Needed: the upper metal rim of a sealed alumina capsule, which also carries the cathode's firing lead (1 A pulses). From the alumina's flat top, z = 0, which spans diameters of 55.1 to 62.9 mm, the copper lid's underside lies at z = 1.7 mm out to 69.5 mm diameter, then steps up to 2.1 mm between 71.5 and 75 mm. The joint to the lid is made last, gas-tight, with heat-sensitive silicone already inside. The lead has a push-on receptacle for a 4.8 × 0.5 mm tab to IEC 61210. It comes in radially, its mouth 37.8 mm from the axis and its catch at 40.8 mm, and grips at mid-height z = 1.85 mm. Make 20,000 a year.

The last joint must be cold, so I use soft copper that can be pressure-welded to the lid's copper. Strip of 0.5 mm also has the standard tab's thickness, so rim and tab are one stamping.

The inner land, from 56 to 61.4 mm diameter, is brazed to the alumina. The sheet then rises 1.2 mm at 45° and runs out flat under the lid. A further 0.4 mm step matches the lid's and brings the rim to 75 mm.

The tab is a lobe on the blank, 4.8 mm wide and 6.5 mm long. Its 1.4 mm hole lies 40.8 mm from the axis, where the receptacle catches. The nose has 0.8 mm corner chamfers and is coined at 10° on both faces, so that the receptacle slides on.

Nickel covers the flange except on the weld land, because copper has to meet bare copper there.

CAD program (CadQuery, mm):

```python
"""Housing flange."""

from math import atan2, cos, radians, sin, tan
import cadquery as cq

HEIGHT = 26
CATHODE_HEAD = 3.5
ANODE_HEAD = 2
CERAMIC_H = 19
SHEET, FORM_R = 0.5, 0.5
FLANGE_D, RIM_D, RIM_STEP, RIM_SLOPE = 75, 70, 0.4, 0.5
WELL_DEPTH = 1.2
SEAT_D, SEAT_BORE = 62, 56  # lands brazed to the ceramic
TAB_W, TAB_L, TAB_HOLE, TAB_HOLE_BACK, TAB_CHAMFER = 4.8, 6.5, 1.4, 3.2, 0.8  # IEC 61210 tab 4.8 x 0.5
TAB_BEVEL, COIN_L = 10, 1.1  # lead-in on both faces of the tab's nose
CERAMIC_Z = ANODE_HEAD + SHEET
FLANGE_Z = CERAMIC_Z + CERAMIC_H
LID_Z = HEIGHT - CATHODE_HEAD - SHEET
TAB_Z = LID_Z + WELL_DEPTH + RIM_STEP - SHEET
TAB_HOLE_X = FLANGE_D / 2 + TAB_L - TAB_HOLE_BACK
FLANGE_RISE = TAB_Z - RIM_STEP - FLANGE_Z
FLANGE_PATH = [(SEAT_BORE / 2, 0), (SEAT_D / 2, 0), (SEAT_D / 2 + FLANGE_RISE, FLANGE_RISE), (RIM_D / 2 + SHEET / 2, FLANGE_RISE),
               (RIM_D / 2 + SHEET / 2 + RIM_SLOPE, FLANGE_RISE + RIM_STEP), (FLANGE_D / 2, FLANGE_RISE + RIM_STEP)]


def sheet_side(path, offset):
    """One side of the sheet: its two ends and, between them, the start and end of each bend."""
    angles = [atan2(z1 - z0, r1 - r0) for (r0, z0), (r1, z1) in zip(path, path[1:])]

    def place(point, angle, along):
        r, z = point
        return (r + along * cos(angle) - offset * sin(angle),
                z + SHEET / 2 + along * sin(angle) + offset * cos(angle))

    points = [place(path[0], angles[0], 0)]
    for corner, before, after in zip(path[1:-1], angles, angles[1:]):
        setback = (FORM_R + SHEET / 2) * tan(abs(after - before) / 2)
        points += [place(corner, before, -setback), place(corner, after, setback)]
    return points + [place(path[-1], angles[-1], 0)]


def pressed_ring(path):
    lower = sheet_side(path, -SHEET / 2)
    upper = sheet_side(path, SHEET / 2)
    profile = cq.Workplane("XZ").moveTo(*upper[0])
    for side in (lower, upper[::-1]):
        profile = profile.lineTo(*side[0])
        for start, end in zip(side[1:-1:2], side[2:-1:2]):
            profile = profile.lineTo(*start).tangentArcPoint(end, relative=False)
        profile = profile.lineTo(*side[-1])
    return profile.close().revolve(360, (0, 0, 0), (0, 1, 0))


def tab_bevels():
    """The two wedges that coin the tab's nose; they run out beyond its end."""
    nose = SHEET / 2 - COIN_L * tan(radians(TAB_BEVEL))
    return (
        cq.Workplane("XZ", origin=(FLANGE_D / 2 + TAB_L - TAB_CHAMFER, 0, TAB_Z - FLANGE_Z + SHEET / 2))
        .polyline([(0, SHEET / 2), (COIN_L, nose), (COIN_L, SHEET / 2)]).close()
        .polyline([(0, -SHEET / 2), (COIN_L, -nose), (COIN_L, -SHEET / 2)]).close()
        .extrude(TAB_W / 2, both=True)
    )


tab = (
    cq.Workplane("XY", origin=(FLANGE_D / 2 - SHEET, 0, TAB_Z - FLANGE_Z))
    .box(TAB_L + SHEET, TAB_W, SHEET, centered=(False, True, False))
    .edges("|Z and >X").chamfer(TAB_CHAMFER)
    .faces(">Z").workplane(origin=(TAB_HOLE_X, 0, 0))
    .hole(TAB_HOLE)
)

result = pressed_ring(FLANGE_PATH).union(tab).cut(tab_bevels())
```
